Inside a steam steriliser a loose inner lid, a stainless disc 336 mm across and 1 mm thick, covers the upper basket, and the user lifts it out hot by a handle in the middle of its upper face. The gloved hand is 110 mm wide and needs 35 mm of height for its fingers, while the closed outer lid arches over the disc at 63 mm in the middle and 57 mm at a distance of 85 mm from it. The lift is 8 N, the surroundings are saturated steam at up to 134 °C where nothing may rust, and 2,000 handles are needed a year.

A light lift under a low dome needs only a plain U of rod, with its two ends welded to the disc. I use 304, because it stands the steam and welds to the stainless disc.

The legs are 160 mm apart between centres. With bends of 12 mm radius, 136 mm of the bar is straight, enough for the glove. The bar's centre is 42 mm above the disc, so 39 mm is free for fingers. Its top is at 45 mm, which leaves about 12 mm under the dome at the handle's ends and more in the middle.

The rod is 6 mm thick. With the whole 8 N at mid-span and no help from the legs, it bends at (8 x 160 / 4) / 21 mm³ = 15 MPa, so strength is no concern. The bend radius is twice the rod's diameter, which it takes without cracking. Electropolishing leaves it smooth to wipe.

The part in OpenSCAD (millimetres):

```openscad
// Handle, drawn on its side: +x leads up from the disc's upper face.
// The origin is the centre of one leg's welded end, 80 mm from the disc's middle.

$fn = 96;

HANDLE_WIRE = 6;
HANDLE_SPAN = 160;
HANDLE_REACH = 42;
HANDLE_BEND = 12;

first = HANDLE_REACH;
span = HANDLE_SPAN;
second = HANDLE_REACH;
bend = HANDLE_BEND;
d = HANDLE_WIRE;
eps = 0.01;

// Straight wire from the origin along +x
module leg(length) {
    rotate([0, 90, 0])
        cylinder(d = d, h = length);
}

// Quarter bend about the origin, from angle 0 to 90
module elbow() {
    rotate_extrude(angle = 90)
        translate([bend, 0])
            circle(d = d);
}

union() {
    // Legs
    leg(first - bend + eps);
    translate([first - second, span, 0])
        leg(second - bend + eps);

    // Grip
    translate([first, bend - eps, 0])
        rotate([0, 0, 90])
            leg(span - 2 * bend + 2 * eps);

    // Bends
    translate([first - bend, bend, 0])
        rotate([0, 0, -90])
            elbow();
    translate([first - bend, span - bend, 0])
        elbow();
}
```
